After a robot's wrist housing has been screwed to its reducer through a window in the floor of its fork, this piece closes the window, and it comes off again only for service. From the window's middle, the opening is 61 mm wide with round ends and 36.4 mm high, the flat face round it runs 19 mm up, 23 mm down and 34 mm to each side, where cast fillets of R1.5 lead into the cheeks at 35.5 mm, and M3 threads lie at (±31, ±15). The head swings past in front and comes within about 4 mm of that face at 19 mm above and below the middle, and within 2.4 mm at its lower edge; there is no load, the air is dry, dust protection is IP40, and 3,000 are made a year.

Room in front decides the thickness. A 1.5 mm steel sheet leaves about 2.5 mm to the swinging head and is still stiff enough to lie flat over a 61 mm opening. Low button heads suit the screws.

The sheet is 68 × 38 mm. Its height is all that the flat face allows above the middle, and it overlaps the window by 0.8 mm at top and bottom. That is narrow, but enough to keep a 1 mm wire out while the sheet lies flat. In width it stays 1.5 mm clear of the cheek on each side, and so ends where the fillet begins: at 69 mm each end would reach 0.5 mm over the fillet and be held up by about 0.09 mm, and the sheet would not lie quite flat. The 0.2 mm that the screws let it shift can lift an end by only about 0.01 mm. The width of 68 mm still leaves 1.3 mm of steel beside the holes.

It is laser-cut, with 3 mm corners and four 3.4 mm holes. Paint protects it, since it can be seen between the cheeks when the head is bent.

CAD program (build123d, mm):

```python
"""Wrist lid."""

import math
from typing import NamedTuple
from build123d import *

CENTRE = (0, 0)
CLEAR = {2.5: 2.9, 3: 3.4, 4: 4.5, 5: 5.5, 6: 6.6, 8: 9}


def circle_of(pcd, count, start=0.0, at=CENTRE):
    angles = [math.radians(start + 360 * k / count) for k in range(count)]
    return [(at[0] + pcd / 2 * math.cos(a), at[1] + pcd / 2 * math.sin(a)) for a in angles]


def about(at, offsets, angle=0.0):
    c, s = math.cos(math.radians(angle)), math.sin(math.radians(angle))
    return [(at[0] + u * c - v * s, at[1] + u * s + v * c) for u, v in offsets]


def corners(u, v):
    return [(u, v), (-u, v), (-u, -v), (u, -v)]


class Motor(NamedTuple):
    """A servo motor with brake and resolver, along z, its face at z = 0 and its shaft upward."""
    watts: int
    frame: float
    round: float
    lengths: tuple  # to the back of the stator, of the brake and of the resolver
    pilot: float
    pcd: float
    screw: float
    shaft: float
    stub: tuple  # its collar and its end
    grams: int


MOTOR = {
    "Large": Motor(400, 60, 68, (72, 102, 125), 50, 70, 4, 14, (2.5, 20), 1700),  # A1, A2, A3
    "Middle": Motor(100, 38, 44, (50, 73, 90), 18, 30, 3, 8, (5.8, 13.5), 550),  # A4
    "Small": Motor(50, 32, 38, (42, 64, 80), 18, 30, 3, 8, (4.8, 12.5), 340),  # A5, A6
}
BELT = {"A1": (5, 235, 49.9), "A3": (5, 400, 140.2), "A4": (3, 141, 28.4), "A5": (3, 237, 76.5), "A6": (3, 291, 109.6)}
A1_PLATE_SLOTS = [(22, 44), (-4, 41), (-4, -41), (22, -44)]  # from the motor
HATCH_D = 166
HATCH_SCREWS = circle_of(150, 3)
PANEL_Z = 87
PANEL_SIZE, SHEET = (116, 154), 2
PANEL_SCREWS = about((0, PANEL_Z), [(y, z) for y in (-52, 52) for z in (-66, 0, 66)])
POWER_SOCKET, POWER_CUT, POWER_SCREWS = (0, PANEL_Z - 52), (60, 35), corners(41.5, 16)  # a bulkhead housing of size 10 B
DATA_SOCKET = (-34, PANEL_Z - 10)
USER_SOCKET, GAUGE_SOCKET = (-12, PANEL_Z - 10), (8, PANEL_Z - 10)
AIR_INLETS = about((32, PANEL_Z - 6), corners(7, 7))
EARTH_STUD = (32, PANEL_Z - 25)
BOARD_HOLES = corners(39, 26)
BOARD_AT = (0, PANEL_Z + 39)
A3_PLATE_SLOTS = [(35.5, 5), (10, 39), (-10, 39), (-35.5, 5)]  # from the motor
A4_POSTS = about((0, -4), corners(22, 8))
WRIST_PLATE_SLOTS = corners(7, 22.5)
LID_SIZE = (68, 38)  # its ends stop where the fillets of the cheeks begin
LID_T = 1.5
LID_SCREWS = corners(31, 15)
PLATE, WRIST_PLATE, A4_PLATE = 4, 2.5, 3  # thickness of the motor plates


class Plate(NamedTuple):
    """A flat piece: its outline with one corner radius, and its round holes, slots, windows and threads."""
    thickness: float
    outline: list
    radius: float
    holes: list = ()  # diameter, spots
    slots: list = ()  # width, travel, angle, spots
    windows: list = ()  # width, height, spot
    threads: list = ()  # diameter, spots


def motor_screws(size):
    return circle_of(MOTOR[size].pcd, 4, 45)


def on_panel(spots):
    return [(y, z - PANEL_Z) for y, z in spots]


LARGE, MIDDLE, SMALL = MOTOR["Large"], MOTOR["Middle"], MOTOR["Small"]
A4_OFFSET = (0, BELT["A4"][2])
A4_PLATE_SIDE = [(10, 10), (10, -17.5), (26.5, -17.5), (26.5, 12), (17, 22), (17, 42), (10, 47)]  # a fork, which lifts off the harness
PLATES = {"A1 motor plate": Plate(PLATE, [(32, 52), (-12, 49), (-31, 30), (-31, -30), (-12, -49), (32, -52)], 4,
                                  [(LARGE.pilot + 0.4, [CENTRE])], [(CLEAR[4], 4, 0, A1_PLATE_SLOTS)],
                                  threads=[(4, motor_screws("Large"))]),
          "A3 motor plate": Plate(PLATE,
                                  [(41, 11), (29, 29), (16, 46), (-16, 46), (-29, 29), (-41, 11), (-41, -2), (-31, -6), (-29, -29),
                                   (29, -29), (31, -6), (41, -2)],
                                  3, [(LARGE.pilot + 0.4, [CENTRE])], [(CLEAR[4], 3, 90, A3_PLATE_SLOTS)],
                                  threads=[(4, motor_screws("Large"))]),
          "A4 motor plate": Plate(A4_PLATE, [*A4_PLATE_SIDE, *((-y, z) for y, z in A4_PLATE_SIDE[::-1])], 2,
                                  [(MIDDLE.pilot + 0.4, [A4_OFFSET]), (CLEAR[3], about(A4_OFFSET, motor_screws("Middle")))],
                                  [(CLEAR[3], 1.5, 90, A4_POSTS)]),
          "Wrist motor plate": Plate(WRIST_PLATE, corners(15, 27), 4, [(SMALL.pilot + 0.4, [CENTRE]), (CLEAR[3], motor_screws("Small"))],
                                     [(CLEAR[3], 2, 0, WRIST_PLATE_SLOTS)]),
          "Wrist lid": Plate(LID_T, corners(LID_SIZE[0] / 2, LID_SIZE[1] / 2), 3, [(CLEAR[3], LID_SCREWS)]),
          "Bottom plate": Plate(SHEET, [CENTRE], HATCH_D / 2 - 0.5, [(CLEAR[4], HATCH_SCREWS)]),
          "Connector plate": Plate(SHEET, corners(PANEL_SIZE[0] / 2, PANEL_SIZE[1] / 2), 10,
                                   [(CLEAR[4], on_panel([*PANEL_SCREWS, *about(POWER_SOCKET, POWER_SCREWS), EARTH_STUD])),
                                    (CLEAR[3], on_panel(about(BOARD_AT, BOARD_HOLES))), (16.4, on_panel([DATA_SOCKET])),
                                    (12.4, on_panel([USER_SOCKET, GAUGE_SOCKET])), (8.4, on_panel(AIR_INLETS))],
                                   windows=[(*POWER_CUT, on_panel([POWER_SOCKET])[0])])}
p = PLATES["Wrist lid"]

with BuildPart() as part:
    with BuildSketch() as blank:
        if len(p.outline) > 1:
            Polygon(*p.outline, align=None)
            fillet(blank.vertices(), p.radius)
        else:
            Circle(p.radius)
        for d, spots in (*p.holes, *p.threads):
            with Locations(*spots):
                Circle(d / 2, mode=Mode.SUBTRACT)
        for width, travel, angle, spots in p.slots:
            with Locations(*spots):
                SlotCenterToCenter(travel, width, angle, mode=Mode.SUBTRACT)
        for width, height, spot in p.windows:
            with Locations(spot):
                RectangleRounded(width, height, 2, mode=Mode.SUBTRACT)
    extrude(blank.sketch, p.thickness)

result = part.part
```
